On the right side of a pallet gripper, a long finger has to be carried by a sliding jaw that ends further back and lower down.

Datum: x out from the gripper's middle, y back from its front face, z up from the jaw's axis.

- Jaw end face at x = 48: y = 5 to 33, z = ±17. M4 threads at y = 11 and 25.5, z = ±10; 5 mm dowels at the same y, z = 0.
- Finger root: outer face at x = 48, 13.97 high, centred at z = 18, from y = −0.5 forward. M4 threads at y = −6 and −27; 5 mm dowel at y = −16.5.
- The housing's side is at x = 44.5, behind y = 0.
- Room: z = ±32; up to x = 70.
- Load: 236 N down at y = −114, and up to 854 N outward there.
- Coolant; 150 a year.

The pallet's weight bends the finger down in its seat, so I hold the root in a slot rather than by screws alone. At the slot's middle, 236 N × 97 mm makes 23 N·m. Lips 2.3 mm high and 31.5 mm long take that with a peak of 6 × 23,000 / (2.3 × 31.5²) = 60 MPa. Such thin lips call for steel: C45, milled and phosphated.

The plate is 12 mm thick between the lips. The lips stop at y = −1, so the jaw's end face sits flat on the plate.

The outer face has a matching slot. All six M4 counterbores thus start from one level, 8 mm deep, and one screw length serves both joints. They are 7.4 mm wide and leave 4 mm under each head.

Dowel holes are reamed for 6.5 mm only. The narrower or closed end keeps each dowel from working out.

The part in CadQuery (millimetres):

```python
"""Adapter right. The lips ahead of the body form a slot on each face; the inner one takes the finger's root and its bending load."""

import math
import cadquery as cq

RIGHT = (1, 0, 0)
LEFT = (-1, 0, 0)
UP = (0, 0, 1)
SIDES = (1, -1)
DRILL_POINT = 118
EDGE = 0.3
BODY_H = 59
JAW_END = 48
ADAPTER_T, ADAPTER_LIP = 12, 2.3
ADAPTER_OUT = JAW_END + ADAPTER_T
ADAPTER_FRONT, ADAPTER_BACK, LIP_END = -32.5, 30, -1
ADAPTER_TOP, ADAPTER_BOTTOM = 28, -16.5
ADAPTER_CHIN_Z, ADAPTER_HEEL_Y, ADAPTER_R = 7, 5.5, 2
JAW_SCREW_YS, JAW_SCREW_Z = (11, 25.5), 10
JAW_SCREWS = [(y, t * JAW_SCREW_Z) for y in JAW_SCREW_YS for t in SIDES]
SPARE_HOLE = (-9.5, 3)
ADAPTER_SINK_D, ADAPTER_SINK = 7.4, 8
DOWEL_D = 5
FINGER_Z = 18
FINGER_T = 14
ROOT_DOWEL_Y, ROOT_SCREW_PITCH = -16.5, 21
ROOT_SCREW_YS = [ROOT_DOWEL_Y - s * ROOT_SCREW_PITCH / 2 for s in SIDES]
ADAPTER_SCREWS = JAW_SCREWS + [(y, FINGER_Z) for y in ROOT_SCREW_YS]


def at_x(x, points):
    return [(x, y, z) for y, z in points]


# kind, mouths, way, d, depth and, for reamed holes, the depth of the pilot
ADAPTER_HOLES = {
    "screw holes": ("drilled", at_x(ADAPTER_OUT, ADAPTER_SCREWS), LEFT, 4.3, ADAPTER_T + 0.5),
    "counterbores": ("flat", at_x(ADAPTER_OUT, ADAPTER_SCREWS), LEFT, ADAPTER_SINK_D, ADAPTER_SINK),
    # Reamed H7, in which the m6 dowels sit without play, and only half way: the narrower drilled end keeps the dowel in.
    "dowel holes": ("reamed", at_x(JAW_END, [(JAW_SCREW_YS[1], 0), (ROOT_DOWEL_Y, FINGER_Z)]), RIGHT, DOWEL_D, 6.5, ADAPTER_T + 0.5),
    "spare hole": ("drilled", at_x(ADAPTER_OUT + ADAPTER_LIP, [SPARE_HOLE]), LEFT, DOWEL_D, ADAPTER_T + 2 * ADAPTER_LIP + 0.5),
    "blind dowel hole": ("reamed", [(JAW_END, JAW_SCREW_YS[0], 0)], RIGHT, DOWEL_D, 6.5, 8),
}


def facing(origin, way):
    """A place whose z points along way."""
    return cq.Plane(origin=origin, xDir=UP, normal=way).location


def pilot_d(d):
    """The drill that goes before a reamer."""
    return round(d) - (0.2 if d < 13 else 0.5)


def point_l(d):
    return d / 2 / math.tan(math.radians(DRILL_POINT / 2))


def cut_holes(part, kind, mouths, way, d, depth, pilot=0):
    """Sinks a set of holes into the part."""
    r = d / 2
    end_d, end = (pilot_d(d), pilot) if pilot else (d, depth)
    mouth = [(r + EDGE, 0), (r, EDGE)] if kind == "reamed" else [(r, 0)]
    tip = end if kind == "flat" else end + point_l(end_d)
    outline = dict.fromkeys([(0, 0), *mouth, (r, depth), (end_d / 2, depth), (end_d / 2, end), (0, tip)])
    hole = cq.Workplane("XZ").polyline(list(outline)).close().revolve(360, (0, 0), (0, 1)).val()
    for place in mouths:
        part = part.cut(cq.Workplane(obj=hole.moved(facing(place, way))))
    return part


adapter = (
    cq.Workplane("YZ", origin=(JAW_END - ADAPTER_LIP, 0, 0))
    .polyline([
        (ADAPTER_FRONT, ADAPTER_CHIN_Z), (ADAPTER_HEEL_Y, ADAPTER_BOTTOM), (ADAPTER_BACK, ADAPTER_BOTTOM),
        (ADAPTER_BACK, ADAPTER_TOP), (ADAPTER_FRONT, ADAPTER_TOP),
    ])
    .close()
    .extrude(ADAPTER_T + 2 * ADAPTER_LIP)
    .edges("|X and <Y")
    .fillet(ADAPTER_R)
)

for x in (JAW_END - ADAPTER_LIP, ADAPTER_OUT):
    face = cq.Workplane("YZ", origin=(x, 0, 0))
    body_room = face.moveTo(LIP_END + BODY_H / 2, 0).rect(BODY_H, BODY_H).extrude(ADAPTER_LIP)
    finger_slot = face.moveTo(LIP_END - BODY_H / 2, FINGER_Z).rect(BODY_H, FINGER_T).extrude(ADAPTER_LIP)
    adapter = adapter.cut(body_room).cut(finger_slot)

for holes in ADAPTER_HOLES.values():
    adapter = cut_holes(adapter, *holes)

result = adapter
```
